A spraying drone's arms are tubes held between two flat plates. Design the piece that holds a tube; two of them, 43 mm apart, hold each arm.

Datum: the tube's axis, x along it, z up.
- Tube: 40 mm outside, thin-walled laminate. It must slide in by hand, then be gripped without crushing, and come out again for repair.
- At the inner of the two pieces, a 4.1 mm hole in the tube's underside, on the piece's centreline, sets angle and reach.
- Lower plate: top face at z = -26, with 4.5 mm holes at y = ±17 and, under the inner piece, at y = 0.
- Upper plate: underside at z = 24, with 4.5 mm holes at y = ±17 and one at y = 27.5 that lets a key through.
- Load: 1.8 kN up or down at full thrust.
- Outdoors, with pesticide drift.
- 2,400 a year.

The tube must slide, then hold 1.8 kN without being crushed, so I grip it all round in a 40 mm bore slit at one side. The slit is 3 mm wide, and an M4 screw at y = 27.5, under the key hole, closes it.

The block is 10 mm thick, milled from 6061-T6 and anodised. The whole profile is cut from one side; the tapped holes follow from top and bottom. At 2,400 a year I don't expect a casting tool to pay.

Two M4 threads meet each plate. If one pair takes the whole load, each screw bears 0.9 kN, about 100 MPa on its 8.8 mm² stress area. The threads are 7.2 mm deep above and 8.2 below, and their drillings stop more than 1 mm short of the bore.

The foot widens to 54 mm against tipping. A central M4 thread runs from the foot into the bore, so a screw's tip can enter the tube's hole before the clamp is pinched. Chamfers of 0.5 mm lead the tube in.

CAD program (OpenSCAD, mm):

```openscad
// Arm clamp. A slit block on a wider foot; the tube runs along x.

$fn = 96;

EPS = 0.01;
SIDES = [1, -1];
SCREW = 4;    // M4
PITCH = 0.7;  // ISO metric coarse
CLEAR = 4.5;
LEAD_IN = 0.5;
CLAMP_T = 10;
CLAMP_BELOW = 26;
CLAMP_ABOVE = 24;
CLAMP_SCREW_Y = 17;
CLAMP_PINCH_Y = 27.5;
CLAMP_EAR = 8;
CLAMP_SLIT = 3;
CLAMP_FOOT_TAP = 8.2;
CLAMP_TOP_TAP = 7.2;
INNER_D = 40;
CORNER_R = 1.6;

// Holes drilled from the face at z0 to z1.
module holes(diameter, places, z0, z1) {
    start = z0 - sign(z1 - z0) * EPS;
    for (p = places)
        translate([p[0], p[1], min(start, z1)])
            cylinder(d = diameter, h = abs(z1 - start));
}

// Threads from z0 to z1, drilled three pitches further.
module blind_taps(places, z0, z1) {
    holes(SCREW, places, z0, z1);
    holes(SCREW - PITCH, places, z0, z1 + sign(z1 - z0) * 3 * PITCH);
}

module outline() {
    // inner corners, then outer corners, all with the same radius
    offset(r = -CORNER_R) offset(delta = CORNER_R)
        offset(r = CORNER_R) offset(delta = -CORNER_R)
            union() {
                circle(r = CLAMP_ABOVE - 0.5, $fn = 192);
                translate([-21, -CLAMP_BELOW])
                    square([42, CLAMP_ABOVE + CLAMP_BELOW]);
                translate([-27, -CLAMP_BELOW])
                    square([54, 4]);
                translate([0, -CLAMP_EAR])
                    square([CLAMP_PINCH_Y + 4.5, 2 * CLAMP_EAR]);
            }
}

// The tube's bore, with a lead-in at both ends.
module bore() {
    r = INNER_D / 2;
    end = CLAMP_T / 2;
    rotate([90, 0, 90])
        rotate_extrude($fn = 192)
            polygon([
                [0, -end - EPS],
                [r + LEAD_IN + EPS, -end - EPS],
                [r, -end + LEAD_IN],
                [r, end - LEAD_IN],
                [r + LEAD_IN + EPS, end + EPS],
                [0, end + EPS]
            ]);
}

module clamp() {
    screws = [for (s = SIDES) [0, s * CLAMP_SCREW_Y]];
    difference() {
        rotate([90, 0, 90])
            linear_extrude(height = CLAMP_T, center = true)
                outline();
        bore();
        translate([-CLAMP_T / 2 - EPS, 0, -CLAMP_SLIT / 2])
            cube([CLAMP_T + 2 * EPS, INNER_D, CLAMP_SLIT]);
        holes(CLEAR, [[0, CLAMP_PINCH_Y]], CLAMP_EAR, 0);
        holes(SCREW, [[0, CLAMP_PINCH_Y]], -CLAMP_EAR, 0);
        holes(SCREW, [[0, 0]], -CLAMP_BELOW, 0);
        blind_taps(screws, CLAMP_ABOVE, CLAMP_ABOVE - CLAMP_TOP_TAP);
        blind_taps(screws, -CLAMP_BELOW, CLAMP_FOOT_TAP - CLAMP_BELOW);
    }
}

clamp();
```
